Turned by a gloved hand, this ring locks a drone's folding arm open by wedging over a cone that is split lengthwise between a body bracket and the arm. With x along the arm, the bracket's face is at x = 13, where the cone is 45 mm across; it narrows 1:9 on the diameter, and the bracket's share ends at x = 31. The arm has an M42 x 2 thread from x = 40 to 72, a 39 x 2 O-ring on a 39 mm seat just before it, and a 39 mm sleeve behind it as far as a bolt head at x = 95.75; the joint carries 107 N m of bending in grit and rain, and six per drone make 300 a year.

Cone and thread must share one axis or the ring would pinch on one side, so both are cut in one chucking, from 6061 bar. They are anodised and greased, because bare aluminium threads gall.

The mouth sits at x = 17.5 when shut. That leaves 4.5 mm before the bracket's face for the ring to run on as the cones wear. The cone's half angle is 3.2°, shallow enough to hold by friction, and the thread draws it off again. Behind the cone a 42.3 mm land squeezes the O-ring by 0.35 mm, and that drag keeps the ring from backing off.

The ring is 56.5 mm long. It can back off 21.75 mm, nearly eleven turns, before it meets the bolt head; its mouth is then 8 mm clear of the bracket's cone. The grip is 52 mm across with 24 flutes 0.8 mm deep, and the tail steps down to a 49 mm neck.

The part in FreeCAD (millimetres):

```python
"""Lock collar."""

import FreeCAD as App
import Part
from FreeCAD import Vector

FORK_FACE = 13
CONE_D = 45
CONE_TAPER = 1 / 9
THREAD_D = 42
THREAD_X = (40, 72)
RING_LAND = 42.3
COLLAR_X, COLLAR_L, COLLAR_D, COLLAR_NECK, COLLAR_TAIL, COLLAR_STEP = 17.5, 56.5, 52, 49, 46, 44.5
TAKE_UP = COLLAR_X - FORK_FACE              # the collar can run so much further on, as the cones wear
FLUTES, FLUTE_R, FLUTE_DEPTH, FLUTE_L = 24, 5, 0.8, 36.5

ORIGIN = Vector(0, 0, 0)
X_AXIS = Vector(1, 0, 0)


def cone_d(x):
    return CONE_D - (x - FORK_FACE) * CONE_TAPER


def spin(profile):
    """Revolves a profile of (diameter, place along the axis)."""
    points = [Vector(x, d / 2, 0) for d, x in profile]
    outline = Part.makePolygon(points + points[:1])
    return Part.Face(outline).revolve(ORIGIN, X_AXIS, 360)


COLLAR_END = COLLAR_X + COLLAR_L
COLLAR_OUTSIDE = [(COLLAR_D - 1.6, COLLAR_X), (COLLAR_D, COLLAR_X + 0.8), (COLLAR_D, COLLAR_X + COLLAR_STEP), (COLLAR_NECK, COLLAR_X + COLLAR_STEP + 1.5),
                  (COLLAR_NECK, COLLAR_END - 4), (COLLAR_TAIL, COLLAR_END)]
COLLAR_THREAD, LAND_X = THREAD_X[0] + TAKE_UP, FORK_FACE + (CONE_D - RING_LAND) / CONE_TAPER
COLLAR_INSIDE = [(THREAD_D, COLLAR_END), (THREAD_D, COLLAR_THREAD), (RING_LAND, COLLAR_THREAD), (RING_LAND, LAND_X),
                 (cone_d(COLLAR_X + 0.5), COLLAR_X + 0.5), (cone_d(COLLAR_X) + 1, COLLAR_X)]

collar = spin(COLLAR_OUTSIDE + COLLAR_INSIDE)
flute = Part.makeCylinder(FLUTE_R, FLUTE_L, Vector(COLLAR_X, COLLAR_D / 2 + FLUTE_R - FLUTE_DEPTH, 0), X_AXIS)
flutes = [flute.rotated(ORIGIN, X_AXIS, i * 360 / FLUTES) for i in range(FLUTES)]

result = collar.cut(flutes)
Part.show(result)
```
